The rear of a robot's wrist joint, with its 48 V drive board, needs a cover that fitters open often. Heights count from the housing's end face.

- The housing is Ø118. Its spigot, Ø112.9 and 5 mm high, carries an O-ring of 1.5 mm cord in a groove from 1.6 to 3.6 mm, 1.1 mm deep.
- Three M3 threaded standoffs end at 5.7 mm, on Ø96 at 72, 180 and 288°.
- Wires arch up to 6.5 mm.
- A coloured marking ring, Ø89 to Ø110 and 1.5 mm thick, is taped on the outside and renewed at each service.
- Sealing is IP54, flame class V-0; knocks from cartons are usual.
- 2,400 a year.

At 2,400 a year a mould pays, and PC-ABS V0 gives both toughness and the flame class. The wall is 2.4 mm, and the skirt has 0.8° of draft.

The skirt slides over the spigot and squeezes the O-ring from outside; a flared mouth keeps its edge from cutting the cord, and a chamfer does so at each of the two slots in the rim. Three bosses stand on the standoffs, so the screws clamp plastic on metal and don't bend the roof.

The marking ring lies in a 2 mm groove directly over the screws. Its tape thus covers their holes and has to seal them, and no screw heads show. A ring with a bore of Ø89 can't be relied on to seal them to IP54: on the inner side of each Ø6.2 screw recess it leaves only 0.4 mm of tape, about as much as its cutting and laying can stray. The ring's designer is therefore asked to bring its inner diameter down to 86 mm, which leaves 1.9 mm, and the groove's is 85.8 mm to suit. A notch beside the groove reaches 0.8 mm under the ring, to lift it. Two slots in the rim, 8 × 1.2 mm, take a screwdriver to lift the cap; they end below the O-ring and don't break the seal. But they cut through the whole flare, which is only 0.9 mm high, and a square edge there would scrape the cord, which stands 0.27 mm proud of it. The inner edge of each slot's roof therefore has a 0.4 mm chamfer; this clears the free cord by 0.15 mm and ends at 1.9 mm, still below the line where the cord seals.

The part in FreeCAD (millimetres):

```python
"""Small cap. z = 0 is the housing's front face; its end face, from which the brief counts heights, is at z = 136."""

import math
import FreeCAD as App
import Part
from FreeCAD import Vector

CLEARANCE = {3: 3.4}  # ISO 273 medium holes


def polar(radius, angle):
    return radius * math.cos(math.radians(angle)), radius * math.sin(math.radians(angle))


SEAL_WIDTH, SEAL_LAND = 4, 1
ROTOR_OVERHANG = 1  # magnets beyond the stack
SHIM, END_FLOAT, REAR_LIP = 0.2, 0.05, 1.25  # behind the rear ball bearing
RING_GROOVE = 2
CAP_GAP, CAP_LEAD_IN = 0.3, 0.6
PRY_SLOT, PRY_ANGLES = (8, 1.2), (90, 270)  # in a cap's rim
PRY_CHAMFER = 0.4  # on the inner edge of a slot's roof, which passes the O-ring
PRY_NOTCH, PRY_NOTCH_ANGLE = (8, 6, 0.8), 126  # reaches under the red ring: length, width and depth below it
BOARD_THICK = 1.6
SENSOR_HEIGHT, SENSOR_GAP = 0.9, 0.4
DISH, RING_LIFT, OUTPUT_RING_THICK = 2, 0.5, 2.7  # the motor ring's floor, and the output's ring over it
TOP_STANDOFF = 15
DECK_THICK = 4.5
DECK_RECESS = 1
BOSS_HEIGHT = 2.5
PLATE_THICK = 1.5
POST_ANGLES = (72, 180, 288)  # standoffs on the drive carrier


class WRIST_KIT:
    bearing_width = 4
    post_circle = 96
    plate_standoff = 8
    red_ring = (86, 110)  # the red ring's tape seals the cap's screw recesses


class SMALL:  # J4 to J6
    """One size of joint: its bought units, and the heights along its axis that follow from them."""

    kit = WRIST_KIT
    barrel, length, top = 118, 136, 148
    cap_edge, cap_wall = 3, 2.4
    spline_seat, gear_width = 37, 10
    motor_stack, motor_winding = 18, 4.5
    brake_height = 13

    radius = barrel / 2
    gear_end = spline_seat + gear_width
    front_bearing = gear_end + SEAL_WIDTH + SEAL_LAND
    shoulder = front_bearing + kit.bearing_width
    stack_start = shoulder + 2 + ROTOR_OVERHANG
    stack_end = stack_start + motor_stack
    rear_bearing = stack_end + motor_winding + 1
    rear_lip = rear_bearing + kit.bearing_width + END_FLOAT + SHIM
    carrier_end = rear_lip + REAR_LIP
    brake_end = carrier_end + brake_height
    shaft_end = brake_end + 0.5
    output_ring = shaft_end + DISH + RING_LIFT
    encoder_board = output_ring + OUTPUT_RING_THICK + SENSOR_GAP + SENSOR_HEIGHT
    deck = encoder_board + BOARD_THICK - DECK_RECESS  # the drive carrier's underside
    deck_top = deck + DECK_THICK
    drive_board = deck_top + BOSS_HEIGHT
    drive_top = drive_board + BOARD_THICK
    cable_plate = drive_top + kit.plate_standoff
    cap_boss = cable_plate + PLATE_THICK + TOP_STANDOFF
    cap_screw = top - RING_GROOVE - 2


def ring(inner, outer, low, high):
    """A plain ring, by its radii."""
    height = high - low
    return Part.makeCylinder(outer, height, Vector(0, 0, low)).cut(Part.makeCylinder(inner, height, Vector(0, 0, low)))


def circles_at(shape, z):
    return [e for e in shape.Edges if isinstance(e.Curve, Part.Circle) and abs(e.CenterOfMass.z - z) < 1e-4]


def drill(shape, spots, diameter, low, high):
    return shape.cut([Part.makeCylinder(diameter / 2, high - low, Vector(x, y, low)) for x, y in spots])


def posts(kit):
    return [polar(kit.post_circle / 2, angle) for angle in POST_ANGLES]


def dish(size, inset):
    """The cap's outside, or with an inset its inside: a drafted skirt, a round edge, and the red ring's groove with its pry notch."""
    rim, top = size.radius - inset, size.top - inset
    inner, outer = size.kit.red_ring[0] / 2 - 0.1 - inset, size.kit.red_ring[1] / 2 + 0.1 + inset
    low = size.length + CAP_GAP
    height = top - low
    body = Part.makeCone(rim, rim - height * math.tan(math.radians(0.8)), height, Vector(0, 0, low))
    body = body.makeFillet(size.cap_edge - inset, circles_at(body, top))
    body = body.cut(ring(inner, outer, top - RING_GROOVE, top + 1))
    if outer > rim:  # inside the small cap, the groove's back runs into the skirt
        edge = max(circles_at(body, top - RING_GROOVE), key=lambda e: e.Curve.Radius)
        body = body.makeFillet(size.cap_wall / 2, [edge])

    length, width, depth = PRY_NOTCH[0] + 2 * inset, PRY_NOTCH[1] + 2 * inset, RING_GROOVE + PRY_NOTCH[2]
    middle = size.kit.red_ring[0] / 2 - 1
    notch = Part.makeBox(length, width, depth, Vector(middle - length / 2, -width / 2, top - depth))
    notch = notch.makeFillet(1 + inset, [e for e in notch.Edges if e.BoundBox.ZLength > depth / 2])
    return body.cut(notch.rotated(Vector(0, 0, 0), Vector(0, 0, 1), PRY_NOTCH_ANGLE))


def pry_slots(size):
    """Ways for a screwdriver through the rim; a cone chamfers the inner edge of each one's roof."""
    wall, reach, rim = size.radius - size.cap_wall, size.radius + size.cap_wall, size.length + CAP_GAP
    roof, top = rim + PRY_SLOT[1], rim + PRY_SLOT[1] + 2 * PRY_CHAMFER
    slot = Part.makeBox(2 * size.cap_wall, PRY_SLOT[0], top - rim,
                        Vector(size.radius - 1.5 * size.cap_wall, -PRY_SLOT[0] / 2, rim))
    above = Part.makeCylinder(reach, top - roof, Vector(0, 0, roof))
    above = above.cut(Part.makeCone(wall + PRY_CHAMFER, wall - PRY_CHAMFER, top - roof, Vector(0, 0, roof)))
    return [slot.rotated(Vector(0, 0, 0), Vector(0, 0, 1), angle).cut(above) for angle in PRY_ANGLES]


def cap_room(size):
    mouth, rim = size.radius - size.cap_wall + CAP_LEAD_IN, size.length + CAP_GAP
    lead_in = Part.makeCone(mouth, mouth - 2 * CAP_LEAD_IN, 3 * CAP_LEAD_IN, Vector(0, 0, rim))  # rides over the O-ring
    room = dish(size, size.cap_wall).fuse(lead_in).removeSplitter()
    room = room.fuse(pry_slots(size)).removeSplitter()
    bosses = [Part.makeCone(4.6, 4.9, size.top - size.cap_boss, Vector(x, y, size.cap_boss))
              for x, y in posts(size.kit)]  # bosses on the standoffs
    return room.cut(bosses)


size = SMALL

lid = dish(size, 0).cut(cap_room(size))
lid = drill(lid, posts(size.kit), 6.2, size.cap_screw, size.top)
lid = drill(lid, posts(size.kit), CLEARANCE[3], size.cap_boss, size.top)

result = lid.removeSplitter()
Part.show(result)
```
